A robot arm's base has a connector box whose open side must be closed. The closing part also carries the socket for the cable from the controller.

- The box's opening is 148 mm wide and 110 mm high. A rubber gasket, 188 by 134 mm outside, lies on the flat land round it.
- From the opening's centre, the land has M4 threads at ±85 mm across and ±59 mm up, and two more at 0 and ±61 mm.
- The socket is a size 16B bulkhead housing. It needs a cut-out of 35 by 86 mm and four M4 threads on 32 by 103 mm, and its flange is 113 mm high. It sits in the centre, upright.
- The plug is pushed in and levered off by hand, and a 20 mm cable hangs from it.
- Splashed water and scale dust must stay out.
- 400 a year.

The part has to press a gasket evenly and hold a socket that people pull at. A flat plate does both, so I cut it by laser from mild steel S235 and then drill and tap it.

Thickness is the real choice. The socket's four M4 threads are in the plate itself, and 4.76 mm gives them 1.2 diameters of thread. A 3 mm sheet would give 0.75 and would bow more between the screws.

The outline follows the gasket, 188 by 134 mm with 3 mm corners. That leaves 20 mm of overlap at the sides and 12 mm above and below.

Six plain 4.5 mm holes meet the box's threads. The middle two shorten the long edges' free span from 170 to 85 mm. At 61 mm from the centre they lie just outside the socket's flange, which ends at 56.5 mm.

The model, in CadQuery:

```python
"""Connector plate."""

import cadquery as cq

CLEAR = {3: 3.4, 4: 4.5, 5: 5.5, 6: 6.6, 8: 9, 10: 11, 14: 15.5, 16: 18}


def corners(width, height, x=0, y=0):
    return [(x + a * width / 2, y + b * height / 2) for a, b in ((1, 1), (-1, 1), (-1, -1), (1, -1))]


def square(width, height, thick, r):
    return cq.Workplane("XY").rect(width, height).extrude(thick).edges("|Z").fillet(r)


PLATE_SIZE = (188, 134)
PLATE_SCREWS = (170, 118)
PLATE_THICK = 4.76
PLATE_SPOTS = [*corners(*PLATE_SCREWS), *((0, way * (PLATE_SIZE[1] / 2 - 6)) for way in (1, -1))]

HAN_CUTOUT, HAN_HOLES = (35, 86), (32, 103)  # panel cut-out of a size 16B bulkhead housing
HAN_TAPS = 4  # housing screws

plate = (
    square(*PLATE_SIZE, PLATE_THICK, 3)
    .cut(square(*HAN_CUTOUT, PLATE_THICK, 3))
    .faces(">Z")
    .workplane(origin=(0, 0, PLATE_THICK))
    .pushPoints(PLATE_SPOTS)
    .hole(CLEAR[4])
    .faces(">Z")
    .workplane(origin=(0, 0, PLATE_THICK))
    .pushPoints(corners(*HAN_HOLES))
    .hole(HAN_TAPS)
)

result = plate
```
